This plate ties the beam of a motorised stage to a simulator's torso; 200 are needed a year. Measure x along the beam from a point 8 mm behind its drive shaft, y from the centreline and z from the beam's underside. The torso has M4 cap screws at (59, ±85.5), (126, ±85.5) and (147, ±41.5), and the beam's ears take M4 screws at (76, ±28). A cable chain ends at (120, 40.25), and its harness is tied at (132, 30.25) and runs over the screw at (147, 41.5). Other leads are tied at (90, -62). A travelling motor passes at z = 1.5 over y = 80. Another motor's 5 mm flange lies at y = -49 to -54, reaches x = 42, and must draw out 11 mm toward -y. The 4 mm bracket that holds this motor stays in place at y = -45 to -49, and reaches x = 43.3 at the plate's height. The stage passes on 100 N along x, 115 mm up. Indoors, dry.

The torso's screws spread over 88 x 171 mm, so a flat plate of 114 x 180 mm covers them all. I mill it from 6061 and anodise it black. It is 5 mm thick, which gives the beam's M4 screws a full 5 mm of thread.

The travelling motor leaves 1.5 mm on the far side, where a 4 mm cap head on top of the plate would be struck. The two far screws therefore sit in notches open to the edge, with 2 mm of floor, and their heads end 1 mm above the plate. The screw under the harness is sunk in the same way. A rim 0.8 mm high runs along the far edge.

On the rear edge a notch 8 mm deep runs from y = -43 to -73. The other motor's bracket and flange stand in it, and the flange can slide back 19 mm, more than the 11 it needs. The chain and the ties get M3 threads through the plate.

CAD program (build123d, mm):

```python
"""Base plate."""

from build123d import *

CLEAR = {2: 2.4, 3: 3.4, 4: 4.5, 5: 5.5}
BASE_X0, BASE_X1, BASE_W, BASE_T, BASE_R, BASE_REAR_R = 38, 152, 180, 5, 8, 2
CUTOUT_X, CUTOUT_Y, CUTOUT_W, CUTOUT_R = 46, -58, 30, 4  # lets the descent motor be drawn out of its coupling
RIM_Y, RIM_H = 77, 0.8
BASE_HOLE = CLEAR[4]
BASE_HOLES = [(x, s * y) for x, y in ((59, 85.5), (126, 85.5), (147, 41.5)) for s in (-1, 1)]
RIM_HOLES, HARNESS_HOLE = [p for p in BASE_HOLES if p[1] > RIM_Y], BASE_HOLES[-1]
BASE_BORE, BASE_FLOOR = 8, 2  # the torso's ISO 4762 M4 heads sink here, 0.8 under the rotation motor's path and under the harness
TIE_AT = (90, -62)
EAR_XS = (76, 220)
EAR_SLOT_Y = 28
CHAIN_Y = 40.25
CHAIN_END = 14
CHAIN_FIXED_X = 113
CHAIN_MOVING_X = 26
TIE_REACH = 10
RELIEF_TIE_X = 132
CHAIN_SCREWS = [x + CHAIN_END / 2 for x in (CHAIN_FIXED_X, CHAIN_MOVING_X)]


def base_outline():
    with BuildSketch(mode=Mode.PRIVATE) as outline:
        with Locations(((BASE_X0 + BASE_X1) / 2, 0)):
            Rectangle(BASE_X1 - BASE_X0, BASE_W)
        fillet(outline.vertices().group_by(Axis.X)[-1], BASE_R)
        with Locations((CUTOUT_X, CUTOUT_Y)):
            RectangleRounded(2 * CUTOUT_W, CUTOUT_W, CUTOUT_R, align=(Align.MAX, Align.CENTER), mode=Mode.SUBTRACT)
        fillet(outline.vertices().group_by(Axis.X)[0], BASE_REAR_R)
    return outline.sketch


BASE_M4 = [(EAR_XS[0], s * EAR_SLOT_Y) for s in (-1, 1)]
BASE_M3 = [TIE_AT, (CHAIN_SCREWS[0], CHAIN_Y), (RELIEF_TIE_X, CHAIN_Y - TIE_REACH)]

with BuildPart() as plate:
    with BuildSketch(Plane.XY.offset(-BASE_T)):
        add(base_outline())
    extrude(amount=BASE_T + RIM_H)
    with Locations((BASE_X0, RIM_Y, 0)):
        Box(BASE_X1 - BASE_X0, BASE_W, RIM_H, align=(Align.MIN, Align.MAX, Align.MIN), mode=Mode.SUBTRACT)
    for d, spots in ((BASE_HOLE, BASE_HOLES), (4, BASE_M4), (3, BASE_M3)):
        with Locations(*spots):
            Hole(d / 2)
    with BuildSketch(Plane.XY.offset(BASE_FLOOR - BASE_T)):
        with Locations(*[(x, y + BASE_BORE / 2) for x, y in RIM_HOLES]):
            SlotCenterToCenter(BASE_BORE, BASE_BORE, rotation=90)
        with Locations(HARNESS_HOLE):
            Circle(BASE_BORE / 2)
    extrude(amount=BASE_T, mode=Mode.SUBTRACT)

result = plate.part
```
